This part carries a processor cooler's base and takes the pull of the socket's studs. Datum: its centre, z = 0 on the fin side, z rising toward the processor.

- Four M4 studs at (±30.5, ±51), 300 N each; nuts with 11.2 mm flanges seat at z = 0. The processor pushes back evenly over 77.5 mm in y.
- A copper plate's 56 × 80 mm flange lies on the processor side. Its 39.8 × 75.8 mm tongue, corners 3.5 mm, reaches in with five pipes. All are soldered.
- A plastic retainer at each stud: dowels 2.3 mm in diameter and 2 mm long at x = ±36.5, y = ±45.5 and ±56.5; hooks 4 mm wide at y = ±51, their gripping faces at x = ±19.1 and ±37.9, barbs 0.6 mm, catching at z = 4.7.
- A 1.5 mm wire at each stud pivots at x = ±22.5, z = -0.8 and passes at y = ±57. It swings 45° outward from upright and must stop at both ends.
- 20,000 a year.

Bending across the opening sets the thickness. Two studs pull 600 N about 32 mm outside the processor's reaction, or 19,200 N mm. Two rails of 19 × 4.5 mm have 128 mm³, so they see 150 MPa; 6063-T6 stands about 170 MPa, and the soldered plate helps. A 3 mm frame would see 337 MPa. The hooks keep 0.2 mm of play on 4.5 mm.

The outline is 78 × 118 mm. It is sawn from extruded flat, milled, tumbled and nickel plated for solder, so it needs no casting die.

The 40 × 76 mm opening leaves the tongue 0.1 mm a side. Stud holes are 5.5 mm, countersunk by 0.5 mm on the processor side to lead the studs in.

Each hook has a milled pocket whose edge its barb overlaps by 0.4 mm. A notch at each corner, open to the frame's end, lets the wire through, and its two ends are the stops. Inside corners are round for the cutter.

CAD program (CadQuery, mm):

```python
"""Mounting frame."""

from math import cos, radians, tan
import cadquery as cq

BASE_W = 78
BASE_L = 118
BASE_T = 4.5
WINDOW_W, WINDOW_L, WINDOW_R, MILL_R = 40, 76, 3.5, 1.75
STUD_X = 30.5
STUD_Y = 51
STUD_HOLE = 5.5
STUD_LEAD = 0.5
HOOK_IN = -11.4
HOOK_OUT = 7.4
HOOK_W = 4
HOOK_PLAY = 0.2
DOWEL_X = 6
DOWEL_Y = 5.5
DOWEL_HOLE = 2.5
DOWEL_DEPTH = 2.5
WIRE_D = 1.5
WIRE_SWING = 45
PIVOT_X = -8
PIVOT_Z = 0.8
NOTCH_X0 = PIVOT_X - WIRE_D / 2  # the notch's ends stop the wire, locked and unlocked
NOTCH_X1 = round(PIVOT_X + (BASE_T + PIVOT_Z) * tan(radians(WIRE_SWING)) + WIRE_D / 2 / cos(radians(WIRE_SWING)), 2)
NOTCH_Y = 3.5
SIDES = (-1, 1)
DOWELS = [(u * (STUD_X + DOWEL_X), v * STUD_Y + s * DOWEL_Y) for u in SIDES for v in SIDES for s in SIDES]


def frame_pockets():
    """Pockets at one corner of the frame, as x0, x1, y0, y1: the wire's notch and the hooks' two ways."""
    y0, y1, inner, outer = STUD_Y - HOOK_W / 2 - MILL_R, STUD_Y + HOOK_W / 2 + MILL_R, STUD_X + HOOK_IN + HOOK_PLAY, STUD_X + HOOK_OUT - HOOK_PLAY
    return [(STUD_X + NOTCH_X0, STUD_X + NOTCH_X1, STUD_Y + NOTCH_Y, BASE_L / 2 + 4), (inner - 4, inner, y0, y1), (outer, outer + 5, y0, y1)]


window = cq.Workplane("XY").rect(WINDOW_W, WINDOW_L).extrude(BASE_T).edges("|Z").fillet(WINDOW_R)

frame = (
    cq.Workplane("XY")
    .box(BASE_W, BASE_L, BASE_T, centered=(True, True, False))
    .cut(window)
    .faces(">Z")
    .workplane(origin=(0, 0, 0))
    .rarray(2 * STUD_X, 2 * STUD_Y, 2, 2)
    .cskHole(STUD_HOLE, STUD_HOLE + 2 * STUD_LEAD, 90)
)

dowel_holes = cq.Workplane("XY").pushPoints(DOWELS).circle(DOWEL_HOLE / 2).extrude(DOWEL_DEPTH)
frame = frame.cut(dowel_holes)

for x0, x1, y0, y1 in frame_pockets():
    pockets = (
        cq.Workplane("XY")
        .rarray(x0 + x1, y0 + y1, 2, 2)
        .rect(x1 - x0, y1 - y0)
        .extrude(BASE_T)
        .edges("|Z")
        .fillet(MILL_R)
    )
    frame = frame.cut(pockets)

result = frame
```
